This is the fixed body of a small linear motor stage, on a flat plate in a dry room; 200 a year. From the centre of its mounting face (x across, y along the travel, z up, mm) it takes M4 screws at (±18.5, ±50), 3 mm pins at (±37.5, 0), and two guide rails 80 long, seated at z 8.2, backs at x ±36.25, M2 screws at x ±33.85, y ±10 and ±30, the right rail pressed inward for preload; a stator (x -18 to 15.5, y ±21, 5.1 high, M2 screws at (±6.5, ±12)) and an encoder head (7.8 x 22 x 4.5 at (21.2, 20)), both topping out at z 7.6; a board (x -24.3 to 15.4, y 1 to 44.4) under a 60 x 22 cover at y 33.5; two clamped cables, the motor cable's (at x -4.5) with its folded-back screen pressed on the base to earth it, and an M4 earth screw at the far end; and a 15.6 x 5 x 14 stop block at each left corner. Magnets pass at z 8.2, the guides bring 100 N down, and each stop takes 500 N outward.

Everything that sets a gap or a direction should come from one clamping, so the base is milled from a 6061 block, with the rail seats as the last step of that clamping, and anodised. The cables' grooves are masked and stay bare, because the anodised skin would insulate the motor cable's screen. It is a channel 80 x 110 mm with shoulders 14 mm high.

The left shoulder at x -36.25 is the rail's datum. The right one stands at 36.6, so four M2.5 set screws at mid-rail height can push that rail across 0.35 mm.

Stator height fixes its bed: 7.6 - 5.1 = 2.5 mm of floor. The encoder's lane lies at 7.6 - 4.5 = 3.1 mm, with 0.05 mm a side, so the head needs no alignment. Other pockets stay as small as their contents allow, because the floor carries the preload.

A trough at the near end sinks the floor to 6.2 mm, away from the passing magnets and their eddy currents. The stop blocks' M2 threads are 6 mm deep. The M4 counterbores are 4.6 mm deep, which buries the heads and leaves 3.1 mm under them.

CAD program (CadQuery, mm):

```python
"""Base."""

import math
import cadquery as cq

WIDTH, HEIGHT = 80, 23
BASE_L = 110  # the base runs on behind the table by the stroke
CORNER = 1.2
EDGE = 0.3
FLOOR_Z = 7.7
SEAT_Z = 8.2
SHOULDER_Z = 14
PITCH = {2: 0.4, 2.5: 0.45, 3: 0.5, 4: 0.7}  # of the metric threads
SEAT_PLAY = 0.3
GUIDE_X = 30
GUIDE_W = 12.5
RAIL_H = 6
GUIDE_Z = SEAT_Z + RAIL_H / 2
RAIL_HOLE = 3.85
RAIL_PITCH = 20
OUTER_YS = [RAIL_PITCH * k for k in (-1.5, -0.5, 0.5, 1.5)]
BLOCK_W = 15.6
BLOCK_T = 5
BLOCK_X, BLOCK_Y = (BLOCK_W - WIDTH) / 2, BASE_L / 2 - BLOCK_T
BLOCK_SCREW_X = 4.2
BLOCK_SCREW_Z = 3.8
SEAT_X, DATUM_X, ADJUST_X = 30.8, GUIDE_X + GUIDE_W / 2, 36.6  # rail seat; left and right shoulder
NOTCH_X, NOTCH_CORNER = -24.1, 0.6
MOUNT_X, MOUNT_Y, MOUNT_D, MOUNT_CBORE_D, MOUNT_CBORE_H = 18.5, 50, 4.5, 8, 4.6  # for ISO 4762 M4
DOWEL_X, DOWEL_D, DOWEL_H = 37.5, 3, 4  # 3 H7 locating holes underneath
EARTH_X, EARTH_Z = 34, 5  # M4 earth point
PRELOAD_D = 2.5
POCKET_X, POCKET_Z, POCKET_R, BED_Z = -24.7, 3.1, 3, 2.5  # left wall and floor of the board's pocket, and the floor of the motor's bed
ARM_Y, BAY_Y, BAY_W = 0.6, 40, 26  # where the switches' pocket and the cable bay begin, and the bay's width
TROUGH_W, TROUGH_Y, TROUGH_Z = 24, -45, 6.2  # keeps the aluminium away from the passing magnets
TAP_DEPTH = {"rail": 4.8, "block": 6, "earth": 6, "yoke": 5.2, "insert": 5}
POLE = 9
COIL_PITCH = POLE * 4 / 3
COIL_YS = [COIL_PITCH * k for k in (-1, 0, 1)]
STATOR_LEFT, STATOR_RIGHT = -18, 15.5  # the left side is wider by the groove for the leads
IRON_L = 42
STATOR_SCREWS = [(side * 6.5, y) for side in (-1, 1) for y in COIL_YS[::2]]
HEAD_X = 21.2
HEAD_Y = 20
HEAD_W = 7.8
HEAD_L = 22
HEAD_PLAY = 0.05
HEAD_SCREWS = [(HEAD_X, y) for y in (23, 28)]
HEAD_END = HEAD_Y + HEAD_L / 2
BOARD_SCREWS = [(-10.5, 42), (1.3, 42)]
COVER_W = 60
COVER_L = 22
COVER_T = 1.5
COVER_Y = 33.5
COVER_Z = FLOOR_Z - COVER_T
COVER_SCREWS = [(side * 27.3, 38) for side in (-1, 1)]
CLAMP_L = 6
CLAMP_Z = 4.9
CLAMP_Y = (BASE_L - CLAMP_L) / 2
CLAMP_SCREWS = [(side * 9.5, CLAMP_Y) for side in (-1, 1)]
CABLE_X = 4.5
SADDLES = [(-CABLE_X, 4, 1.6), (CABLE_X, 2.5, 1.05)]  # x, diameter and depth of the grooves in base and clamp; they squeeze each cable by 9%
FLARE_L, FLARE_H = 1.5, 0.4  # the grooves open out where the cables leave
CSK_D, CSK_SINK = 4.5, 0.1  # ISO 10642 M2 head, and how far it lies under the mounting face
M2_CLEAR = 2.4


def facing(at, normal, x_dir=(1, 0, 0)):
    """A work plane on a face that looks along normal."""
    return cq.Workplane(cq.Plane(at, x_dir, normal))


def tapped(part, face, points, d, depth):
    """A blind thread at each point of the face, with the core hole three pitches deeper."""
    pitch = PITCH[d]
    return (
        part.copyWorkplane(face)
        .pushPoints(points).hole(d, depth)
        .pushPoints(points).hole(d - pitch, depth + 3 * pitch)
    )


def pocket_of(left, right, near, far, z):
    """The space of a pocket, from its floor up."""
    return (
        cq.Workplane("XY", origin=((left + right) / 2, (near + far) / 2, z))
        .box(right - left, far - near, FLOOR_Z, centered=(True, True, False))
        .edges("|Z").fillet(POCKET_R)
    )


def base_seats():
    """Left and right wall, near and far end, and floor of the pockets that have a lead-in."""
    end, lane = IRON_L / 2 + SEAT_PLAY, HEAD_W / 2 + HEAD_PLAY
    return {"stator's bed": (STATOR_LEFT - SEAT_PLAY, STATOR_RIGHT + SEAT_PLAY, -end, end, BED_Z),
            "read head's lane": (HEAD_X - lane, HEAD_X + lane, HEAD_Y - HEAD_L / 2 - HEAD_PLAY, COVER_Y + COVER_L / 2 + SEAT_PLAY, POCKET_Z)}


def base_pockets():
    """The same of the plain pockets. Each is no wider than what it holds, for the floor carries the guides' preload."""
    near, far = (COVER_Y + end * (COVER_L / 2 + SEAT_PLAY) for end in (-1, 1))
    return {"cover recess": (-COVER_W / 2 - SEAT_PLAY, COVER_W / 2 + SEAT_PLAY, near, far, COVER_Z),
            "board pocket": (POCKET_X, STATOR_RIGHT + SEAT_PLAY, COIL_PITCH, far, POCKET_Z),
            "switch pocket": (POCKET_X, STATOR_LEFT + POCKET_R, ARM_Y, near, POCKET_Z),
            "encoder cable's way": (BAY_W / 2 - POCKET_R, HEAD_X + HEAD_W / 2 + HEAD_PLAY, HEAD_END, far, POCKET_Z),
            "cable bay": (-BAY_W / 2, BAY_W / 2, BAY_Y, CLAMP_Y - CLAMP_L / 2, POCKET_Z),
            "clamp seat": (-BAY_W / 2, BAY_W / 2, BAY_Y, BASE_L / 2 + POCKET_R + 1, CLAMP_Z),
            "magnet trough": (-TROUGH_W / 2, TROUGH_W / 2, TROUGH_Y, COIL_YS[0], TROUGH_Z)}


def saddles(part, way):
    """Cuts both cables' grooves, with their flared mouths, down (-1) or up (1) from the clamp's seat."""
    for x, diameter, depth in SADDLES:
        for tilt in (0, way * math.degrees(math.atan(FLARE_H / FLARE_L))):
            groove = (
                cq.Workplane("XY")
                .cylinder(2 * (FLARE_L + 1 if tilt else CLAMP_L), diameter / 2)
                .rotate((0, 0, 0), (1, 0, 0), 90 + tilt)
                .translate((x, BASE_L / 2 - FLARE_L, CLAMP_Z + way * (depth - diameter / 2)))
            )
            part = part.cut(groove)
    return part


base = (
    cq.Workplane("XY")
    .box(WIDTH, BASE_L, SHOULDER_Z, centered=(True, True, False))
    .edges("|Z and >X").chamfer(CORNER)
    .faces(">Z").edges().chamfer(EDGE)
)

# channel with a raised seat for each outer rail
channel = (
    cq.Workplane("XZ")
    .polyline([(-DATUM_X, HEIGHT), (-DATUM_X, SEAT_Z), (-SEAT_X, SEAT_Z), (-SEAT_X, FLOOR_Z), (SEAT_X, FLOOR_Z),
               (SEAT_X, SEAT_Z), (ADJUST_X, SEAT_Z), (ADJUST_X, HEIGHT)])
    .close()
    .extrude(BASE_L, both=True)
)
base = base.cut(channel)

# notches for the stop blocks
notch = (
    cq.Workplane("XY")
    .polyline([(-WIDTH, BLOCK_Y), (NOTCH_X, BLOCK_Y), (NOTCH_X, BASE_L / 2 - NOTCH_CORNER), (NOTCH_X + NOTCH_CORNER, BASE_L / 2),
               (-WIDTH, BASE_L / 2)])
    .close()
    .extrude(HEIGHT)
)
base = base.cut(notch).cut(notch.mirror("XZ"))

# the seats of stator and read head with their lead-ins, the pockets round them and the cables' grooves
for seat in base_seats().values():
    base = base.cut(pocket_of(*seat))
rims = cq.selectors.BoxSelector(
    (-SEAT_X + 1, -BLOCK_Y + 1, FLOOR_Z - 0.01), (SEAT_X - 1, BLOCK_Y - 1, FLOOR_Z + 0.01), boundingbox=True
)
base = base.edges(rims).chamfer(EDGE)
for pocket in base_pockets().values():
    base = base.cut(pocket_of(*pocket))
base = saddles(base, -1)

# holes from above
base = (
    base.copyWorkplane(cq.Workplane("XY", origin=(0, 0, FLOOR_Z)))
    .rarray(2 * MOUNT_X, 2 * MOUNT_Y, 2, 2)
    .cboreHole(MOUNT_D, MOUNT_CBORE_D, MOUNT_CBORE_H)
    .pushPoints(BOARD_SCREWS + HEAD_SCREWS + COVER_SCREWS + CLAMP_SCREWS)
    .hole(2)
)
rail_screws = [(side * (GUIDE_X + RAIL_HOLE), y) for side in (-1, 1) for y in OUTER_YS]
base = tapped(base, cq.Workplane("XY", origin=(0, 0, SEAT_Z)), rail_screws, 2, TAP_DEPTH["rail"])

# holes from below
dowels = [(side * DOWEL_X, 0) for side in (-1, 1)]
base = (
    base.copyWorkplane(facing((0, 0, 0), (0, 0, -1)))
    .pushPoints(STATOR_SCREWS)
    .cskHole(M2_CLEAR, CSK_D + 2 * CSK_SINK, 90, depth=POCKET_Z)
    .pushPoints(dowels)
    .cskHole(DOWEL_D, DOWEL_D + 2 * EDGE, 90, depth=DOWEL_H)
    .pushPoints(dowels)
    .hole(DOWEL_D - 0.2, DOWEL_H + 0.6)
)

# threads for the stop blocks, the earth screw and the preload screws
for end in (-1, 1):
    face = facing((BLOCK_X, end * BLOCK_Y, BLOCK_SCREW_Z), (0, end, 0))
    base = tapped(base, face, [(-BLOCK_SCREW_X, 0), (BLOCK_SCREW_X, 0)], 2, TAP_DEPTH["block"])
base = tapped(base, facing((EARTH_X, BASE_L / 2, EARTH_Z), (0, 1, 0)), [(0, 0)], 4, TAP_DEPTH["earth"])
base = (
    base.copyWorkplane(cq.Workplane("YZ", origin=(WIDTH / 2, 0, GUIDE_Z)))
    .pushPoints([(y, 0) for y in OUTER_YS])
    .hole(PRELOAD_D, WIDTH / 2 - GUIDE_X)
)

result = base
```
